Where a robot's hollow forearm bolts to its wrist, we want a barrier that stops moisture travelling down the arm into the wrist. Four cables must pass it: two of 9 mm and two of 7 mm, all within 25 mm of the centre, with connectors already fitted.

The wrist has a round recess, 150 mm across, with a 130 mm opening in its floor. The forearm's spigot enters and stops 1.6 mm short of that floor. The barrier can use this gap and should seal the joint as well. The cables do their twisting upstream, so here they stay still. Quantity: 500 a year.

The 1.6 mm gap suggests a plain disc of 2 mm EPDM. The spigot squeezes its rim by a fifth, which seals the joint and holds the disc without any fastener. It is 149.6 mm across, so it drops into the 150 mm recess.

The cables pass on a 20 mm square near the middle, thick and thin ones alternating. The holes are 9.2 and 7.2 mm, 0.2 over each cable, and nearly 12 mm of rubber remains between neighbours, so the disc doesn't tear when handled.

The connectors can't go through such holes. The disc is slit to each one on fitting, and the slits are bonded shut round the cables. Bonded slits alone leave a gap of 0.1 mm round each cable, and moisture would creep through it. So each cable also gets a bead of elastic sealant all round, of a kind that bonds to EPDM and to the cable's jacket. A laser cuts the disc from sheet, with no tool to make.

The model, in FreeCAD:

```python
"""Wrist cable seal."""

import FreeCAD as App
import Part
from FreeCAD import Vector

GASKET_T = 2
COLLAR_PILOT = 150
WRIST_SEAL_HOLES = {(5, 0): (12, -10), (5, 1): (12, 10), (6, 0): (-8, 10), (6, 1): (-8, -10)}  # by motor and plug; slit to each hole on fitting and bonded shut, with a bead of sealant round each cable


def plate(edge, thickness, *holes):
    """A flat piece: a diameter for its edge, and for each kind of hole its diameter and places."""
    piece = Part.makeCylinder(edge / 2, thickness)
    for d, points in holes:
        for x, y in points:
            piece = piece.cut(Part.makeCylinder(d / 2, thickness + 2, Vector(x, y, -1)))
    return piece


result = plate(COLLAR_PILOT - 0.4, GASKET_T, *[(7.2 if plug else 9.2, [place]) for (_, plug), place in WRIST_SEAL_HOLES.items()])
Part.show(result)
```
